We need the core of a pool robot's brush roller, 80,000 a year. At the rear of the robot it also carries the drive from one track to the other, up to 7 N m when the robot stalls.

The flanges of the two end plugs stand 260 mm apart. Each plug enters 22 mm and is 35.7 mm across at its flange. It has a key 5.8 mm wide that stands 1.35 mm proud, with a round head 6.65 mm across centred 9 mm from the flange. The keys of both ends lie in one line, and the head should snap in.

A rubber mat with a 40 mm bore wraps round the outside. It buttons in with six 4 mm studs on that same line, at 13, 72 and 98 mm each side of the middle. Their barbs catch behind a wall of up to 2.2 mm. Everything is under chlorinated water.

The mat wants 40 mm outside and the plugs about 36 mm inside, which is ordinary 40 x 2 mm PVC pipe. It doesn't rust and stands pool water. Moulding a 260 mm tube would need a long core and draft, and the plugs and mat want a constant section. So the pipe is sawn to 260 mm and milled.

Pipe off the shelf won't always do: its wall is commonly allowed to run up to 2.4 mm. That narrows the bore to 35.2 mm, too tight for the plugs, and the mat's barbs no longer catch. The pipe must be ordered with a wall of 2 ± 0.1 mm, which keeps the bore at 35.8 mm or more.

Each end gets a slot 6 mm wide that runs in 9 mm to a 6.8 mm hole. The key's head is wider than the slot, so it springs through and then sits in the hole. The slot's flanks take the torque: 7,000 / 18.6 = 376 N on about 1.2 x 7.4 mm of straight flank, or 42 MPa at stall, and 46 MPa where the wall is only 1.9 mm. That is the hardest-worked spot and should be tested. The plain tube sees only 1.5 MPa of shear.

Six 4 mm holes for the studs lie in line with the slots, so all milling is done from one side. The 2 mm wall leaves the barbs 0.2 mm of slack, and a 2.1 mm wall still leaves 0.1 mm.

CAD program (build123d, mm):

```python
"""Roller tube."""

from build123d import *

BRUSH_HALF = 130
SKIN_STUDS = (-98, -72, -13, 13, 72, 98)
STUD_D = 4
TUBE_D, TUBE_WALL, KEY_W, KEY_DEPTH, KEY_HOLE = 40, 2, 6, 9, 6.8  # 40 mm PVC pipe
SUB = Mode.SUBTRACT

with BuildPart() as tube:
    with BuildSketch():
        Circle(TUBE_D / 2)
        Circle(TUBE_D / 2 - TUBE_WALL, mode=SUB)
    extrude(amount=BRUSH_HALF, both=True)
    with BuildSketch(Plane.YZ):
        with Locations((0, -BRUSH_HALF), (0, BRUSH_HALF)):
            Rectangle(KEY_W, 2 * KEY_DEPTH)
        with GridLocations(0, 2 * (BRUSH_HALF - KEY_DEPTH), 1, 2):
            Circle(KEY_HOLE / 2)
        with Locations([(0, z) for z in SKIN_STUDS]):
            Circle(STUD_D / 2)
    extrude(amount=TUBE_D, mode=SUB)

result = tube.part
```
